The lit sign at the top of an arcade machine is a flat box on the front of a 500 mm wide column, and the piece wanted forms its four sides, between a front and a back of 1.5 mm sheet that are cut to fit inside. Its front edge is to lie 52 mm from the column, level with the lights below; a cable gland that stands 32 mm out from the column reaches up to 50.5 mm below the sign's centre with a flat of its 24 mm hexagon upward. A light strip 6 mm thick and 12 mm wide, which must not be bent to less than 15 mm inside radius, runs round the outside at the front edge and gets its lead from within. It hangs indoors, and 120 signs are made a year.

The light strip sets the corners. Rolled to 16 mm outside, they keep it just above its 15 mm limit, and the steel's inner radius of 14.5 mm is nearly ten thicknesses, an easy bend for 1.5 mm DC01.

The rim is 500 mm wide, like the column, and 98 mm high, so its underside passes the gland by 1.5 mm. The strip hangs 6 mm lower, but it begins 40 mm out from the column, beyond the gland's 32 mm. The gland must be tightened with a flat upward: a corner would stand 1.9 mm higher and foul the rim by 0.4 mm.

One laser-cut band, 52 mm deep, is rolled round and butt welded with a 0.4 mm root gap. The seam lies in the middle of the underside, where it shows least. Opposite it, in the top, a 5 mm hole 7 mm behind the front edge lets the lead out directly under the strip, which covers it. Front and back are welded in before powder coating.

The part in OpenSCAD (millimetres):

```openscad
// Marquee rim, drawn lying on its back: z = 0 is the column's face, z points out from it, and y is up from the sign's centre.

$fn = 96;

SHEET = 1.5;
SEAM = 0.4;
LEAD_HOLE = 5;  // under the light strip, for its lead, which is potted in it with the strip's adhesive
FLEX_W = 12;
FLEX_R = 16;
MARQUEE = [500, 98, FLEX_R, 52];

module rounded(w, h, r) {
    offset(r = r)
        square([w - 2 * r, h - 2 * r], center = true);
}

module ring(w, h, r, wide) {
    difference() {
        rounded(w, h, r);
        rounded(w - 2 * wide, h - 2 * wide, r - wide);
    }
}

// A strip rolled round a light box, and butt welded underneath.
module rim(w, h, r, depth, lead = true) {
    difference() {
        linear_extrude(height = depth)
            difference() {
                ring(w, h, r, SHEET);
                // seam
                translate([0, -h / 2])
                    square([SEAM, 4 * SHEET], center = true);
            }
        if (lead)
            translate([0, h / 2, depth - FLEX_W / 2 - 1])
                rotate([90, 0, 0])
                    cylinder(d = LEAD_HOLE, h = 4 * SHEET, center = true);
    }
}

rim(MARQUEE[0], MARQUEE[1], MARQUEE[2], MARQUEE[3]);
```
